A welding robot turns on its base through a hollow reducer, and this wheel passes the motor pinion's torque to the reducer's input hub. From the hub's 90 mm seat face as datum, a 64 mm spigot rises 6 mm inside six M5 threads on a 77 mm circle; the hardened pinion, module 2 with 24 teeth thinned by 0.08 mm, runs 102 mm away with its teeth from 1.5 mm below the face to 15.5 mm above, and the greased room is 172 mm across with its roof 18 mm above the face. The wheel must give 3.25:1, carry 38 N m at peak and run at 1,400 rpm; 400 are needed a year.

The ratio and centre distance fix 78 teeth of module 2, 160 mm over the tips. At peak the tooth force is 38 N m / 78 mm = 490 N. On a 14 mm face that bends the teeth by only about 40 MPa, so wear decides the material: 16MnCr5, hobbed and case-hardened, to run against a hardened pinion.

Hardening moves the bore, so it is ground afterwards to centre on the 64 mm spigot. The 14 mm face lies wholly within the pinion's width.

The web is only 8 mm thick. Above it a 132 mm recess, 6 mm deep, takes the 5 mm heads of the M5 screws below the top face, which stays 4 mm under the roof. The rim left under the teeth is 9.5 mm thick. The teeth are thinned by 0.08 mm like the pinion's, giving 0.16 mm of backlash.

The part in CadQuery (millimetres):

```python
"""J1 gear."""

import math
import cadquery as cq

LEAD_IN = 0.5  # chamfer of seats, spigots and shaft ends
CLEAR = {3: 3.4, 4: 4.5, 5: 5.5, 6: 6.6, 8: 9, 10: 11}


def tooth(module, teeth, backlash, count=5):
    """One flank of a 20 degree involute tooth as (radius, half angle), from root to tip."""
    pitch = module * teeth / 2
    base, root, tip = pitch * math.cos(math.radians(20)), pitch - 1.25 * module, pitch + module
    involute = lambda r: math.tan(math.acos(base / r)) - math.acos(base / r)
    half = lambda r: (math.pi * module / 2 - backlash) / (2 * pitch) + involute(pitch) - involute(r)
    low = max(base, root)
    return [(r, half(r)) for r in [low + (tip - low) * (k / (count - 1)) ** 1.4 for k in range(count)]]


def gear(module, teeth, backlash, width):
    """Extrudes a spur gear with a tooth on the plane's x axis."""
    flank = tooth(module, teeth, backlash)
    at = lambda r, a: (r * math.cos(a), r * math.sin(a))
    outline = cq.Workplane("XY")
    for k in range(teeth):
        mid = math.tau * k / teeth
        rise, fall = [at(r, mid - a) for r, a in flank], [at(r, mid + a) for r, a in flank]
        outline = outline.lineTo(*rise[0]) if k else outline.moveTo(*rise[0])
        outline = (
            outline.spline(rise[1:], includeCurrent=True)
            .lineTo(*fall[-1])
            .spline(fall[-2::-1], includeCurrent=True)
        )
    return outline.close().extrude(width)


J1_MODULE = 2
J1_GEAR_TEETH = 78
J1_BACKLASH, J1_INPUT_SPIGOT = 0.08, 64
WIDTH, SPIGOT_DEPTH = 14, 8
TIP = J1_MODULE * (J1_GEAR_TEETH + 2) / 2 + 0.01
BORE, RECESS = J1_INPUT_SPIGOT / 2, 132 / 2

# The turned shape: chamfered tips, spigot bore and recess
blank = (
    cq.Workplane("XZ")
    .polyline([
        (TIP - LEAD_IN, 0),
        (TIP, LEAD_IN),
        (TIP, WIDTH - LEAD_IN),
        (TIP - LEAD_IN, WIDTH),
        (RECESS + LEAD_IN, WIDTH),
        (RECESS, WIDTH - LEAD_IN),
        (RECESS, SPIGOT_DEPTH),
        (BORE + LEAD_IN, SPIGOT_DEPTH),
        (BORE, SPIGOT_DEPTH - LEAD_IN),
        (BORE, LEAD_IN),
        (BORE + LEAD_IN, 0),
    ])
    .close()
    .revolve(360, (0, 0, 0), (0, 1, 0))
)

result = (
    gear(J1_MODULE, J1_GEAR_TEETH, J1_BACKLASH, WIDTH)
    .intersect(blank)
    .faces("<Z")
    .workplane(origin=(0, 0, 0))
    .polarArray(77 / 2, 0, 360, 6)
    .hole(CLEAR[5])
)
```
